A brush block sits in a steel channel, 22.6 mm wide, with its far end under a fixed hook. This part holds the near end and lets the user change the brush by thumb. All positions are from its pivot axis, which runs across the channel.

- Pivot: a sheet tongue from each side, 4.6 × 1.5 mm in section, ending 5 mm from the middle. Its corners nearest the hook lie 3.2 mm from the axis.
- Channel floor: 5.2 mm behind the axis.
- Block: its rounded end edge (1 mm radius) is centred 13.7 mm toward the hook and 10.5 mm out.
- Fixed bearings for the reaction: 9 mm toward the hook and 5.6 mm behind, reached through openings 3.5 mm wide, 7.25 mm either side of the middle.
- Push the block toward the hook with at least 30 N, and onto the floor too.
- Swing back 15° to free the block, with at most 50 N of thumb force.
- Stay below the bristle tips, 35 mm out.
- Yearly quantity: 50,000.

The tongues suit a double torsion spring, formed from one 1.8 mm spring wire: tail, coil, leg, thumb loop, leg, coil, tail. The coils are 6.4 mm inside, so the tongues' corners bear on their bores.

Both legs slope 32° over the block's edge. Wound 20° by the block, two coils of about 1,000 N·mm per radian press with 43 N at 16.2 mm. Of this, 36 N goes toward the hook and 23 N onto the floor.

Open, the coils are wound 35° and the wire carries 611 / 0.573 = 1,070 MPa. That needs nearly four turns a side; two would reach about 2,000 MPa. Opening winds the coils tighter, the direction that suits their bending.

The thumb loop ends 32 mm from the axis. It takes 38 N in the best direction. Pressed square on the wire, it has an arm of 25.3 mm and the thumb needs 2 × 611 / 25.3 = 48 N. This sets the lever's length (`LEVER_L`) at 28 mm: with 17 mm the arm would be only 14.6 mm and the thumb would need 84 N, 34 N over the limit. The loop reaches 30 mm out, still below the bristle tips.

The tails close in to pass through the middle of their openings, then crank up behind the floor.

CAD program (FreeCAD, mm):

```python
"""Spring clip."""

import FreeCAD as App
import Part
from FreeCAD import Vector
from math import acos, atan2, cos, degrees, radians, sin, sqrt, tan

BLOCK_L = 117.5
BLOCK_MID = 22.5
BLOCK_END = 16.5
BLOCK_EDGE = 1
BLOCK_DRAFT, BLOCK_CHAMFER = 1, 0.6  # the chamfer clears the channel's corners
SHEET = 1.5
FLANGE_R = 0.75
STOP_GAP = 2.2
CLIP_WIRE, CLIP_BEND_R = 1.8, 3.6
COIL_R, COIL_PITCH, COIL_GAP = 4.1, 1.95, 0.2
COIL_TURNS = 4
LEG_L, LEG_SLOPE, KNEE_ANGLE, LEVER_L = 21, 32, 97, 28  # a shorter lever is too stiff for the thumb
TAIL_L, CRANK_L, CRANK_ANGLE = 16.5, 16, 57  # the tails leave the floor behind the stops
TOE_L, TOE_IN = 4, 2.5  # beyond this length each tail closes in, to lie in the middle of its opening


def polar(length, angle, z=0):
    return Vector(length * cos(radians(angle)), length * sin(radians(angle)), z)


FACE_R = (BLOCK_L**2 / 4 + (BLOCK_MID - BLOCK_END) ** 2) / (2 * (BLOCK_MID - BLOCK_END))


def face_height(y, under=0):
    return BLOCK_MID - FACE_R + sqrt((FACE_R - under) ** 2 - y**2)


CORNER_Y = BLOCK_L / 2 - BLOCK_EDGE - (BLOCK_END - BLOCK_EDGE - BLOCK_CHAMFER) * tan(radians(BLOCK_DRAFT))
CORNER_Z = SHEET + face_height(CORNER_Y, BLOCK_EDGE)
COIL_Z = SHEET + COIL_GAP + CLIP_WIRE / 2 + COIL_R
COIL_Y = -CORNER_Y - (CORNER_Z - COIL_Z) * tan(radians(LEG_SLOPE)) - (COIL_R + CLIP_WIRE / 2 + BLOCK_EDGE) / cos(radians(LEG_SLOPE))
STOP_ROOT = Vector(FLANGE_R - STOP_GAP - BLOCK_L / 2, SHEET + FLANGE_R, 0)  # each tail bears on a stop bent up from the floor: the centre of its bend
TO_STOP = STOP_ROOT - Vector(COIL_Y, COIL_Z, 0)
TAIL_SLOPE = round(degrees(atan2(TO_STOP.y, TO_STOP.x) + acos((COIL_R + CLIP_WIRE / 2 + FLANGE_R + SHEET) / TO_STOP.Length)))
COIL_WRAP = 360 * COIL_TURNS - LEG_SLOPE - TAIL_SLOPE
TAIL_X = COIL_PITCH / 2 + COIL_PITCH * COIL_WRAP / 360


def clip_corners():
    """One side of the clip about the coils' axis: the tail's tip, crank, toe and root, then the leg's root, knee and lever end."""
    tail = polar(COIL_R, 90 + TAIL_SLOPE, TAIL_X)
    toe = tail + polar(TOE_L, TAIL_SLOPE)
    crank = tail + polar(TAIL_L, TAIL_SLOPE, -TOE_IN)
    leg = polar(COIL_R, 90 - LEG_SLOPE, COIL_PITCH / 2)
    knee = leg + polar(LEG_L, 180 - LEG_SLOPE)
    lever = knee + polar(LEVER_L, 180 - LEG_SLOPE + KNEE_ANGLE, CLIP_BEND_R - knee.z)  # it spreads to the thumb loop
    return crank + polar(CRANK_L, TAIL_SLOPE + CRANK_ANGLE), crank, toe, tail, leg, knee, lever


def bent_wire(points, radius):
    """The edges of a polyline with its inner corners rounded."""
    edges = []
    start = points[0]
    for before, corner, after in zip(points, points[1:], points[2:]):
        u = (before - corner).normalize()
        v = (after - corner).normalize()
        half = u.getAngle(v) / 2
        bend_start = corner + u * (radius / tan(half))
        bend_end = corner + v * (radius / tan(half))
        bend_mid = corner + (u + v).normalize() * (radius / sin(half) - radius)
        edges.append(Part.LineSegment(start, bend_start).toShape())
        edges.append(Part.Arc(bend_start, bend_mid, bend_end).toShape())
        start = bend_end
    edges.append(Part.LineSegment(start, points[-1]).toShape())
    return edges


def even_spline(points, start_tangent, end_tangent):
    """A cubic spline through evenly spaced points, with unit tangents at its ends."""
    spans = len(points) - 1
    step = (points[1] - points[0]).Length
    poles = [
        points[0],
        points[0] + start_tangent * (step / 3),
        *points[1:-1],
        points[-1] - end_tangent * (step / 3),
        points[-1],
    ]
    for _ in range(50):  # the poles settle until the curve meets every point
        for k in range(1, spans):
            before = 1 / 4 if k == 1 else 1 / 6
            after = 1 / 4 if k == spans - 1 else 1 / 6
            rest = points[k] - poles[k] * before - poles[k + 2] * after
            poles[k + 1] = rest * (1 / (1 - before - after))
    curve = Part.BSplineCurve()
    curve.buildFromPolesMultsKnots(
        poles, [4] + [1] * (spans - 1) + [4], [step * k for k in range(spans + 1)], False, 3
    )
    return curve


tip, crank, toe, tail, leg, knee, lever = clip_corners()
steps = 16 * COIL_TURNS
coil = [
    polar(COIL_R, 90 - LEG_SLOPE - a, leg.z + COIL_PITCH * a / 360)
    for a in (COIL_WRAP * k / steps for k in range(steps + 1))
]

side = [
    *bent_wire([tip, crank, toe, tail], CLIP_BEND_R),
    even_spline(coil, polar(1, -LEG_SLOPE), polar(1, TAIL_SLOPE)).toShape(),
    *bent_wire([leg, knee, lever], CLIP_BEND_R),
]

# the thumb loop carries on from both levers, so it is a little more than a half circle
run = lever - knee
loop_reach = lever.z * (run.z + run.Length) / LEVER_L
loop_top = Vector(lever.x, lever.y, 0) + polar(loop_reach, 180 - LEG_SLOPE + KNEE_ANGLE)
thumb_loop = Part.Arc(lever, loop_top, Vector(lever.x, lever.y, -lever.z)).toShape()

other_side = [edge.mirror(Vector(0, 0, 0), Vector(0, 0, 1)) for edge in reversed(side)]
path = Part.Wire([*side, thumb_loop, *other_side])

profile = Part.Wire([Part.makeCircle(CLIP_WIRE / 2, tip, crank - tip)])
result = path.makePipeShell([profile], True, False)
Part.show(result)
```
